This piece fixes a steering servo in the foam body of a drone, so that its output lies exactly on the right elevon's hinge line. Datum: a point on that line; mm inboard along it, ahead of or behind it, and above or below it.
- Servo case: 31 to 55.5 inboard, 6 behind to 17 ahead, 9.2 high and centred on the line. It drops in from above.
- Its lugs are 7 high with inboard faces at 37.5; holes 8.5 behind and 19.5 ahead. Thread-forming screws, 2.2 x 6.5, come from outboard through 1.5 of lug.
- A 7.5 mm drive shaft runs outboard from 30.
- A rib parallel to the aircraft's centreline, 27° off square to the hinge and further inboard toward the front, closes the outboard end; it crosses the line 15.2 inboard.
- The servo's lead leaves inboard, 5.5 ahead.
- Foam pocket: at most 70 inboard, 20 behind, 30 ahead and 6.5 below.
- Stall torque 0.34 N m.
- 1,500 yearly.

Foam alone cannot hold screws or keep a shaft on its line, so a thin plastic tray spreads the servo's load. It is injection moulded in ASA with 1 mm walls.

- **Height:** a flange, 2.9 mm wide and 1 mm thick, lies on a ledge in the foam. It sets the servo's height and gives the glue an area. The tray's floor ends 5.6 mm below the hinge line.
- **Screws:** two posts stand behind the lugs, 5.5 mm deep, with 1.7 mm pilot holes. The screws reach 5 mm into them. Over the 28 mm between them, 0.34 N m is 12 N on each. They stand almost upright beside sloping side walls, which alone would leave a crevice up to 0.17 mm wide and 2.2 mm deep just below the rim. That is too thin for mould steel, so each post is joined to its wall up to the rim.
- **Shaft:** a saddle with a 7.8 mm round seat lies under the drive shaft, 0.15 mm clear, and limits its sag.
- **Ends:** the outboard end is cut aslant along the rib. A 5 mm notch lets the lead out at the other end.

The sides slope by 4 degrees, so the tray leaves its mould easily and centres itself in the pocket. The pilot holes lie across that draw: pins on a slide form them from the open outboard end, and draw back first.

The model, in build123d:

```python
"""Right servo cradle."""

from functools import cache
from math import radians, tan
from build123d import *

JOINT_X, RIB_X = 153, 139.5
DIHEDRAL = 3
HINGE_Y, HINGE_SWEEP = -375, 27.3  # where the hinge line crosses JOINT_X
COUPLER_D = 7.5
SERVO_T = 9.2
SERVO_AFT = -6
SERVO_FORE = 17
EAR_SEAT = -37.5
EAR_HOLES = (SERVO_AFT - 2.5, SERVO_FORE + 2.5)
CRADLE, CRADLE_WALL, CRADLE_RIM, CRADLE_DRAFT = (-60, 10, -13.5, 24.5), 1, -0.2, 4
CRADLE_FLANGE = 2.5  # lies on a ledge in the foam, and so sets the servo's height
EAR_POST, PILOT_D = 5.5, 1.7
BOND = 0.1  # gap between the tray's end and the rib


def swept(sweep):
    """The direction of a swept line in the right wing's chord plane."""
    return Vector(1, -tan(radians(sweep)), tan(radians(DIHEDRAL))).normalized()


def oblong(x0, x1, y0, y1):
    return [(x0, y0), (x1, y0), (x1, y1), (x0, y1)]


def prism(outline, start, end, draft=0, radius=0, plane=Plane.XY):
    """An outline drawn from start to end; with draft it narrows toward the end, as a mould's core does."""
    area = sum(a[0] * b[1] - b[0] * a[1] for a, b in zip(outline, [*outline[1:], outline[0]]))
    with BuildPart() as part:
        with BuildSketch(plane.offset(start)) as sketch:
            Polygon(*(outline if area > 0 else outline[::-1]), align=None)
            if radius:
                fillet(sketch.vertices(), radius)
        extrude(amount=end - start, taper=draft)
    return part.part


def peg(at, d, start, end, draft=0, plane=Plane.XY):
    """A round pin or hole from start to end, narrowing by its draft."""
    with BuildPart() as part:
        with BuildSketch(plane.offset(start)):
            with Locations(at):
                Circle(d / 2)
        extrude(amount=end - start, taper=draft)
    return part.part


CLIP_PLANE = Plane((JOINT_X, HINGE_Y, 0), swept(0), swept(0).cross(Vector(0, 1, 0)))  # the wing's chord plane
HINGE = Plane(CLIP_PLANE.origin, swept(HINGE_SWEEP), CLIP_PLANE.z_dir)


def cradle_space(wall=0.0):
    """The servo cradle's sloping outside, in the hinge's frame."""
    s0, s1, n0, n1 = CRADLE
    return prism(oblong(s0 + wall, s1, n0 + wall, n1 - wall), 5, -14, CRADLE_DRAFT, 4 - wall)


def cradle_flange(gap=0.0):
    s0, s1, n0, n1 = CRADLE
    wide = CRADLE_FLANGE + gap
    return prism(oblong(s0 - wide, s1, n0 - wide, n1 + wide), CRADLE_RIM - CRADLE_WALL, 6, -CRADLE_DRAFT, 4 + wide)


def cradle_pilots():
    return [peg((n, 0), PILOT_D, EAR_SEAT - EAR_POST - 0.2, EAR_SEAT + 1, plane=Plane.YZ) for n in EAR_HOLES]


def cradle_room():
    lead = (SERVO_AFT + SERVO_FORE) / 2
    with BuildPart() as room:
        add(cradle_space(CRADLE_WALL))
        split(bisect_by=Plane.XY.offset(-SERVO_T / 2))
        add(prism(oblong(CRADLE[0] - 5, CRADLE[0] + 4, lead - 2.5, lead + 2.5), 1, -2.2, 3))  # the lead's way out
    return room.part


@cache
def make_right_cradle():
    floor = -SERVO_T / 2
    with BuildPart() as cradle:
        add([cradle_space(), cradle_flange()])
        add(prism(oblong(-80, 20, -60, 60), floor - CRADLE_WALL, CRADLE_RIM), mode=Mode.INTERSECT)
        add(HINGE.to_local_coords(prism(oblong(0, RIB_X - BOND, -420, -300), -20, 20)), mode=Mode.INTERSECT)  # up to the rib
        add(cradle_room(), mode=Mode.SUBTRACT)
        for n0, n1 in ((CRADLE[2] + 1.5, SERVO_AFT - 0.1), (SERVO_FORE + 0.1, CRADLE[3] - 1.5)):
            add(prism(oblong(EAR_SEAT - EAR_POST, EAR_SEAT, n0, n1), floor, 2.8, 0.5))
        for n in (CRADLE[2] + 1.5, CRADLE[3] - 1.5):  # joins each post to the side wall, up to the rim
            add(prism(oblong(EAR_SEAT - EAR_POST, EAR_SEAT, n - 0.5, n + 0.5), floor, CRADLE_RIM, 0.5))
        add(prism(oblong(-21, -19.4, -5, 5), floor, CRADLE_RIM, 1))  # saddle under the coupler
        add(peg((0, 0), COUPLER_D + 0.3, -23, -17, plane=Plane.YZ), mode=Mode.SUBTRACT)
        add(cradle_pilots(), mode=Mode.SUBTRACT)
    return cradle.part


result = make_right_cradle()
```
